Filler wire of 0.8 or 1.0 mm leaves a TIG torch's wire guide through this part, close to the arc. It mounts on the end of a stainless tube of Ø5, which is the datum. The tube has an M3 thread 6 mm deep and a 2.5 mm bore beyond it. The wire is pushed through from the tube and must enter without catching.

The mouth should stand 15 to 20 mm beyond the tube's end, and be slim there so that it fits under the gas cup. The part gets hot, collects spatter and wears, so a welder must be able to replace it on site. One is fitted to each of 150 heads a year.

Every feature lies on one axis, so this is a quick turned part. Brass C360 cuts cleanly at such small bores and does not seize in the stainless thread.

The mouth stands 17.5 mm beyond the tube. The outside matches the tube at Ø5 for 6 mm, then tapers to Ø2.8 at the tip, to fit under the cup. The M3 stem is 5 mm long, short of the tube's 6 mm, so the shoulder seats first.

The outlet bore is 1.2 mm, which passes 1.0 mm wire with 0.2 mm of play and still guides 0.8 mm. Only the last 9.2 mm is that narrow; behind it the bore is 1.5 mm, for less drag and easier drilling. The rear mouth is countersunk at 90° to 2.4 mm to catch the wire's end; there it meets the chamfer on the stem's end and leaves no rim. A mouth of 2.1 mm would be too small: wire that lies against the wall of the tube's 2.5 mm bore would reach 0.2 mm outside it, and could butt on its flat rim. The mouth of 2.4 mm still leaves 0.05 mm, so the welder rounds the wire's cut end by about 0.2 mm before feeding it in. A flat step from 1.5 to 1.2 mm could catch the wire too, as it would stand 0.15 mm in the way of wire that lies against the wall. So the step is a 60° cone, left by a 1.5 mm drill whose point is ground to that angle.

The weakest place is the relief under the shoulder, where the wall is 0.4 mm. It should be screwed in by fingers only.

CAD program (build123d, mm):

```python
"""Wire nozzle. For wire of 0.8 and 1.0 mm."""

from build123d import *

WIRE_TUBE_D = 5
NOZZLE_L = 17.5
NOZZLE_BORE = 1.2
NOZZLE_THROAT = (1.5, -8)
NOZZLE_MOUTH = 2.4  # countersunk at 90 degrees; it meets the chamfer on the stem's end, and leaves no rim to catch the wire


def outline(*corners):
    """A face through corners (x, y), rounded where a third number gives a radius."""
    if sum(a[0] * b[1] - b[0] * a[1] for a, b in zip(corners, corners[1:] + corners[:1])) < 0:
        corners = corners[::-1]
    face = Face(Wire.make_polygon([c[:2] for c in corners]))
    for x, y, r in (c for c in corners if len(c) == 3):
        face = face.fillet_2d(r, [face.vertices().sort_by_distance((x, y, 0))[0]])
    return face


def spun(*profile, mode=Mode.ADD):
    """Revolves a profile of (radius, z) about Z."""
    revolve(Plane.XZ * outline(*profile), Axis.Z, mode=mode)


r, (bore, start) = WIRE_TUBE_D / 2, NOZZLE_THROAT
with BuildPart() as nozzle:
    spun((NOZZLE_BORE / 2, -NOZZLE_L), (1.4, -NOZZLE_L), (r, -6), (r, 0), (1.15, 0), (1.15, 1), (1.5, 1), (1.5, 4.7),
         (NOZZLE_MOUTH / 2, 5), (bore / 2, 5 - (NOZZLE_MOUTH - bore) / 2), (bore / 2, start), (NOZZLE_BORE / 2, start - 0.26))  # the bore narrows in a cone of 60 degrees

result = nozzle.part
```
